- Soft back of a prosthetic palm; it softens knocks and is renewed between wearers. 300 a year.
- Datum: wrist axis; z toward the fingers, y toward the palm, x toward the thumb.
- Metal frame: from z 20.5; flanks at x 27 and −33.5 near z 50; back at y −5.5, lid on it to y −7. Four flank notches, 0.8 mm deep, y 1 to 5.
- Palm-side cover: meets it at y 3.
- Thumb: swings in a recess of the frame, open at the thumb-side flank from z 20.5 to 48.4 and down to y −2.5. Its swing drive lies across the frame at z 31.9 to 43.1, from y −0.2 toward the palm, and ends at x −26.6, where only its lower edge stands out of the other, slanting flank, by less than 1 mm.
- Key panel: 36 mm wide at z 30, 42 at z 48, 34 at z 63, arched to z 71.2, with a 1.4 mm flange at y −8.5 to −7.
- Knuckle axles at y 6; x, z, outward lean: 23.3, 94, 0°; 3.9, 97, 3°; −15.1, 92, 5°; −33.6, 84, 10°. Finger heads, 13.1 mm wide and 13.7 mm deep behind the axle, bend 90° toward the palm. Their sleeves start about 12 mm beyond it.
- Room: 90 mm wide, back to y −21.

The part has to be soft, washable and safe on skin, and cheap enough to throw away after a hire. That is pressed silicone, in a mould that opens toward the back of the hand.

The cover ends at y 3, so it goes on straight from the back and meets its partner along the flanks. Only beside the thumb, below z 48.4, does it stop at y −2.5, which leaves the thumb free to swing. Small lips enter the frame's notches and set its place while the adhesive cures. At the flanks it is about 4 mm thick, which takes the knocks.

Over each finger head it forms a hollow column, 13.4 mm wide inside, so the head turns without rubbing. The columns taper toward the fingertips and run into the sleeves. Slits at least 1.1 mm wide part them, so that one finger does not drag the next.

The panel's opening is cut 0.05 mm larger all round and has a rebate for its flange. Bonded there, the two become one skin over the keys.

The part in CadQuery (millimetres):

```python
"""Back cover."""

import math
import cadquery as cq

HOUSING_W = 11.2
HOUSING_BACK = -13.7
HOUSING_FRONT = -1.7
SWING_HOUSING_L = 42
CAP_T = 0.6
FORK_W = 15.2
HEAD_D = 4
HEAD_H = 0.5
BASE_SEAT = -7.8
BASE_BACK = -7.2
BASE_FRONT = 4.2
BASE_STEP = -2.6
TANG_BACK = 2
TANG_END = -16
ANCHOR_AT = (-1.6, 7.7)
PIN_HEAD_D = 2.8
PIN_HEAD_H = 0.3
PIN_EAR_R = 2.2
FINGERS = {"index": (23.3, 94, 0), "middle": (3.9, 97, 3), "ring": (-15.1, 92, 5), "little": (-33.6, 84, 10)}
KNUCKLE_Y = 6
SWING_AT = (16, 13.5, 37.5)
SEAM_Z = 11.2
SEAM_RISE = 2
WINDOW_W = 13.4
PALM_ROWS = [(20.5, -20, 20.5, -16.4, 15.4, 15, 10, 0, 2.3), (21.3, -23.2, 23.6, -17.8, 16.9, 18, 12, 0, 2.3),
             (24, -26.2, 25.6, -18.6, 17.8, 21, 14, 0, 2.3), (37, -33.4, 28.6, -18.7, 18, 26, 17, 0, 2.3),
             (48, -37.6, 30.7, -18, 17.3, 27, 15, 0, 2.3), (59, -40.7, 32, -16.8, 15.6, 24, 11, 0, 2.3),
             (70, -42.3, 32.8, -15, 13.8, 18, 7, 0.2, 2.7), (81, -43.3, 32.9, -13, 12.6, 12.5, 4.4, 1.7, 3.6),
             (92, -44.5, 32.9, -11.4, 11.9, 10, 3.4, 5.4, 3.8), (101, -45.7, 32.8, -10.6, 11.6, 9.4, 3, 7, 3.8),
             (111, -47, 32.6, -10.2, 11.3, 9.4, 3, 7, 3.8)]
CLEFT_R, WEBS = 0.55, [(13.6, 96.4, 1.5), (-5.6, 95, 4), (-24.3, 87.4, 7.5)]  # x, z and lean of the clefts between the fingers
COLUMN_FOOT, COLUMN_TOP = (9.9, 3), (8.3, 14)  # half width and z of a knuckle column
VAULT_BACK, VAULT_R = -14.7, 5.5  # the inside of a knuckle column
PARTING_Y, LIP_W, LIP_DEPTH, LIP_RUN, LIP_CUTTER_D = 3, 2, 0.8, 3.5, 14
PANEL_POINTS = [(16.3, 18), (18, 30), (21, 48), (17, 63), (0, 71.2)]
PANEL_FLANGE = 1.5
FRAME_BACK, FRAME_FRONT = -5.5, KNUCKLE_Y + TANG_BACK
RECESS_X = 10.5
RECESS_TOP = 48.4
RECESS_FLOOR = -2.5
THUMB_FLANK = [(19, 20.5), (22.5, 30), (27, 50), (29, 62), (29.5, 74)]
OUTER_FLANK = [(-36.8, 59), (-33.5, 48), (-29, 38), (-23, 27), (-18, 20.5)]
SEATS = [(6.2, -11), (7.6, -7.6), (11, -6.4), (9.4, -7)]  # from and to, across each finger base
GASKET_T = 0.5
LID_T = 1
LID_Y = FRAME_BACK - GASKET_T
PANEL_SEAT = LID_Y - LID_T
LID_SCREWS = [(-16, 25), (16, 25), (-26, 41), (21, 43), (26, 80), (-8, 81.4), (-26, 73.8)]
WRIST_H = 20.5


def point(place, x=0, y=0, z=0):
    return (place * cq.Location((x, y, z))).toTuple()[0]


KNUCKLES = [cq.Location((x, KNUCKLE_Y, z), (0, 1, 0), -splay) for x, z, splay in FINGERS.values()]


def outline(*corners):
    """A polygon from corners (u, v) or (u, v, radius)."""
    face = cq.Face.makeFromWires(cq.Wire.makePolygon([cq.Vector(*corner[:2]) for corner in corners], close=True))
    for u, v, radius in (corner for corner in corners if len(corner) == 3):
        nearest = min(face.Vertices(), key=lambda vertex: (vertex.Center() - cq.Vector(u, v)).Length)
        face = face.fillet2D(radius, [nearest])
    return face


def belt(*circles):
    """The outline stretched round circles (u, v, radius), listed anticlockwise; radius 0 is a corner."""
    spans = []
    for (u0, v0, r0), (u1, v1, r1) in zip(circles, circles[1:] + circles[:1]):
        angle = math.atan2(v1 - v0, u1 - u0) - math.acos((r0 - r1) / math.hypot(u1 - u0, v1 - v0))
        normal = cq.Vector(math.cos(angle), math.sin(angle))
        spans.append((cq.Vector(u0, v0) + normal * r0, cq.Vector(u1, v1) + normal * r1, r1))
    edges = []
    for (start, end, radius), (following, _, _) in zip(spans, spans[1:] + spans[:1]):
        edges.append(cq.Edge.makeLine(start, end))
        if radius:
            edges.append(cq.Edge.makeTangentArc(end, end - start, following))
    return cq.Face.makeFromWires(cq.Wire.assembleEdges(edges))


def window(u0, u1, v0, v1):
    return outline((u0, v0), (u1, v0), (u1, v1), (u0, v1))


def along_x(face, start, end):
    """A face in (y, z), extruded from one x to another."""
    plane = cq.Plane.named("YZ", (start, 0, 0))
    return cq.Solid.extrudeLinear(face.moved(plane.location), cq.Vector(end - start, 0, 0))


def along_y(face, start, end):
    """A face in (x, z), extruded from one y to another."""
    plane = cq.Plane.named("XZ", (0, start, 0))
    return cq.Solid.extrudeLinear(face.moved(plane.location), cq.Vector(0, end - start, 0))


def along_z(face, start, end):
    """A face in (x, y), extruded from one z to another."""
    plane = cq.Plane.named("XY", (0, 0, start))
    return cq.Solid.extrudeLinear(face.moved(plane.location), cq.Vector(0, 0, end - start))


def centred(face, width):
    return along_x(face, -width / 2, width / 2)


def grown(face, amount):
    return cq.Face.makeFromWires(face.outerWire().offset2D(amount, "intersection")[0])


def even(rows, count):
    """Rows at even steps, on curves that pass through the given rows and never overshoot them."""
    steps = [math.hypot(b[0] - a[0], max(abs(v - u) for u, v in zip(a[1:4], b[1:4]))) for a, b in zip(rows, rows[1:])]
    rates = [[(v - u) / step for u, v in zip(a, b)] for a, b, step in zip(rows, rows[1:], steps)]
    inner = [[2 * p * q / (p + q) if p * q > 0 else 0 for p, q in zip(a, b)] for a, b in zip(rates, rates[1:])]
    slopes, spaced = [rates[0], *inner, rates[-1]], []
    for i in range(count):
        run, k = i * sum(steps) / (count - 1), 0
        while k < len(steps) - 1 and run > steps[k]:
            run, k = run - steps[k], k + 1
        t, h = run / steps[k], steps[k]
        spaced.append([(1 - t) ** 2 * ((1 + 2 * t) * a + t * h * p) + t * t * ((3 - 2 * t) * b + (t - 1) * h * q)
                       for a, b, p, q in zip(rows[k], rows[k + 1], slopes[k], slopes[k + 1])])
    return spaced


def section(back, front):
    """A closed section from two runs of points, which meet at the sides."""
    edges = []
    for run, way in ((back, -1), (front, 1)):
        tangents = [cq.Vector(0, way * (run[1] - run[0]).Length, 0), cq.Vector(0, -way * (run[-1] - run[-2]).Length, 0)]
        edges.append(cq.Edge.makeSpline(run, tangents, parameters=list(range(len(run))), scale=False))
    return cq.Wire.assembleEdges(edges)


def palm_section(z, left, right, back, front, back_round, front_round, valley, front_fullness):
    widest = (z - WRIST_H) / 60

    def height(x, rounding, fullness=2.3):
        return (1 - max(0, 1 - min(x - left, right - x) / rounding) ** fullness) ** (1 / fullness) if left < x < right else 0

    def stations(anchors, count):
        return [a + (b - a) * (1 - math.cos(k * math.pi / count)) / 2
                for a, b in zip(anchors, anchors[1:]) for k in range(count)] + [anchors[-1]]

    clefts = sorted(x - (z - web) * math.tan(math.radians(lean)) for x, web, lean in WEBS)
    fanned = min(1, (right - left) / 74)
    dip = lambda x: valley * sum(math.exp((1.2 - math.hypot(x - cleft, 1.2)) / 2.4) for cleft in clefts)
    back_run = [cq.Vector(x, widest + (back + dip(x) - widest) * height(x, back_round), z)
                for x in stations([left, *[cleft * fanned for cleft in clefts], right], 9)]
    front_run = [cq.Vector(x, widest + (front - widest) * height(x, front_round, front_fullness), z)
                 for x in stations([right, left], 28)]
    return section(back_run, front_run)


def palm_skin():
    rows = even(PALM_ROWS, 73)
    return cq.Solid.makeLoft([palm_section(*row) for row in rows[:4] + rows[4:8:2] + rows[8::4]])


def base_profile():
    return belt((BASE_BACK, BASE_SEAT, 0), (BASE_FRONT, BASE_SEAT, 0), (0, 0, BASE_FRONT), (*ANCHOR_AT, PIN_EAR_R), (BASE_BACK, BASE_STEP, 0))


def prong_profile():
    """From the side, what the palm covers take of a knuckle; its edge spirals inward, so the sleeve swings clear."""
    return outline((-22, -12), (9, -12), (9, 2), (0.5, SEAM_Z, 4), (-22, SEAM_Z + SEAM_RISE))


def frame_outline():
    """From the palm: the two flanks, and a tilted seat for each finger base."""
    seats = [point(knuckle, x, 0, BASE_SEAT) for knuckle, ends in zip(KNUCKLES, SEATS) for x in ends]
    steps = [(x, z, 2.5) if k in (1, 4, 6) else (x, z) for k, (x, _, z) in enumerate(seats)]
    return outline(*THUMB_FLANK, *steps, *OUTER_FLANK)


def lip_ways():
    """The runs of the cutter that notches the frame's flanks for the covers' lips."""
    top_x, _, top_z = point(KNUCKLES[-1], SEATS[-1][1], 0, BASE_SEAT)
    ways = []
    for start, end in (THUMB_FLANK[2:4], THUMB_FLANK[3:5], ((top_x, top_z), OUTER_FLANK[0]), OUTER_FLANK[2:4]):
        start, end = cq.Vector(*start), cq.Vector(*end)
        along = (end - start).normalized()
        middle = (start + end) * 0.5 + cq.Vector(along.y, -along.x) * (LIP_CUTTER_D / 2 - LIP_DEPTH)
        ways.append([(middle + along * (side * LIP_RUN / 2)).toTuple()[:2] for side in (-1, 1)])
    return ways


def lip_grooves(play=0.0):
    radius = LIP_CUTTER_D / 2 - play
    return [along_y(belt((*start, radius), (*end, radius)), PARTING_Y - LIP_W + play, PARTING_Y + LIP_W - play)
            for start, end in lip_ways()]


def lid_outline():
    return outline((-18.5, 22, 2), (19, 22, 2), (26.6, 50), (28.6, 62), (29, 85.4, 3), (12, 85.4), (10, 88.4, 1), (-3, 88.2, 1),
                   (-5, 84.8), (-20.6, 83.3, 1), (-22.8, 77.6), (-38.8, 74.6, 2), (-36.4, 59), (-33, 48), (-28.6, 38))


def knuckle_room():
    """In a digit's frame: what base, housing and links need inside the cover, which hugs the base."""
    half, parting = WINDOW_W / 2, PARTING_Y - KNUCKLE_Y
    pin_l = FORK_W + 2 * PIN_HEAD_H
    return [
        along_z(outline((-half, VAULT_BACK, VAULT_R), (half, VAULT_BACK, VAULT_R), (half, 0), (-half, 0)), BASE_SEAT, 20),
        centred(grown(base_profile(), 0.1), FORK_W + 0.1),
        centred(window(parting - 1, BASE_FRONT + 0.1, TANG_END - 0.2, BASE_SEAT), FORK_W + 0.1),
        cq.Solid.makeCylinder(PIN_HEAD_D / 2 + 0.1, pin_l, cq.Vector(-pin_l / 2, *ANCHOR_AT), cq.Vector(1, 0, 0)),
    ]


def palm_shape():
    """The skin with its four knuckle columns, which taper into the sleeves."""
    cleft = belt((0, CLEFT_R, CLEFT_R), (1.5, 30, 0), (-1.5, 30, 0))
    (foot, low), (top, high) = COLUMN_FOOT, COLUMN_TOP
    tapers = [along_y(outline((side * foot, low), (side * foot, high), (side * top, high)), -21, 8.5) for side in (-1, 1)]
    shape = cq.Workplane(obj=palm_skin())
    for x, z, lean in WEBS:
        shape = shape.cut(along_y(cleft.moved(cq.Location((x, z, 0), (0, 0, 1), lean)), -25, 25))
    for knuckle in KNUCKLES:
        side = -12 if knuckle is KNUCKLES[-1] else -foot
        above = along_x(window(-21, 8.5, 0, 40), side, foot).cut(along_x(prong_profile(), side, foot))
        for tool in (above, *tapers):
            shape = shape.cut(tool.moved(knuckle))
    return shape


def thumb_opening():
    return outline((13.4, 18), (50, 18), (50, RECESS_TOP), (RECESS_X + 0.2, RECESS_TOP, 3), (RECESS_X - 0.8, 35, 20), (RECESS_X, 25, 8))


def swing_room():
    x, y, z = SWING_AT
    half = (HOUSING_W + 0.4) / 2
    return along_y(window(x - (SWING_HOUSING_L + CAP_T + 0.2), x, z - half, z + half),
                   y + HOUSING_BACK - 0.2, y + HOUSING_FRONT + 0.1)


def palm_room():
    """All that the cover leaves free inside."""
    frame = along_y(grown(frame_outline(), 0.05), FRAME_BACK, FRAME_FRONT)
    return [
        frame.cut(*lip_grooves(0.05)),
        along_y(grown(lid_outline(), 0.2), PANEL_SEAT, FRAME_BACK),
        swing_room(),
        along_y(thumb_opening(), RECESS_FLOOR, 25),
        *[tool.moved(knuckle) for knuckle in KNUCKLES for tool in knuckle_room()],
    ]


def panel_outline(grow=0.0):
    right = [(x + grow, z) for x, z in PANEL_POINTS[:3]] + [(PANEL_POINTS[3][0] + 0.8 * grow, PANEL_POINTS[3][1] + 0.6 * grow)]
    points = [*right, (0, PANEL_POINTS[4][1] + grow), *[(-x, z) for x, z in reversed(right)]]
    arch = cq.Edge.makeSpline([cq.Vector(*p) for p in points])
    return cq.Face.makeFromWires(cq.Wire.assembleEdges([arch, cq.Edge.makeLine(arch.endPoint(), arch.startPoint())]))


def panel_flange(grow):
    flange = along_y(panel_outline(PANEL_FLANGE + grow), PANEL_SEAT - PANEL_FLANGE, PANEL_SEAT)
    return flange.intersect(along_y(window(-40, 40, 29 - grow, 90), PANEL_SEAT - PANEL_FLANGE, PANEL_SEAT))


cover = palm_shape().cut(along_y(window(-60, 60, 0, 130), PARTING_Y, 40))
for room in palm_room():
    cover = cover.cut(room)

screw_heads = (
    cq.Workplane("XZ", origin=(0, PANEL_SEAT, 0))
    .pushPoints(LID_SCREWS)
    .circle(HEAD_D / 2 + 0.3)
    .extrude(HEAD_H + 0.1, both=True)
)

result = (
    cover
    .cut(screw_heads)
    .cut(along_y(panel_outline(0.05), -25, FRAME_BACK))
    .cut(panel_flange(0.1))
)
```
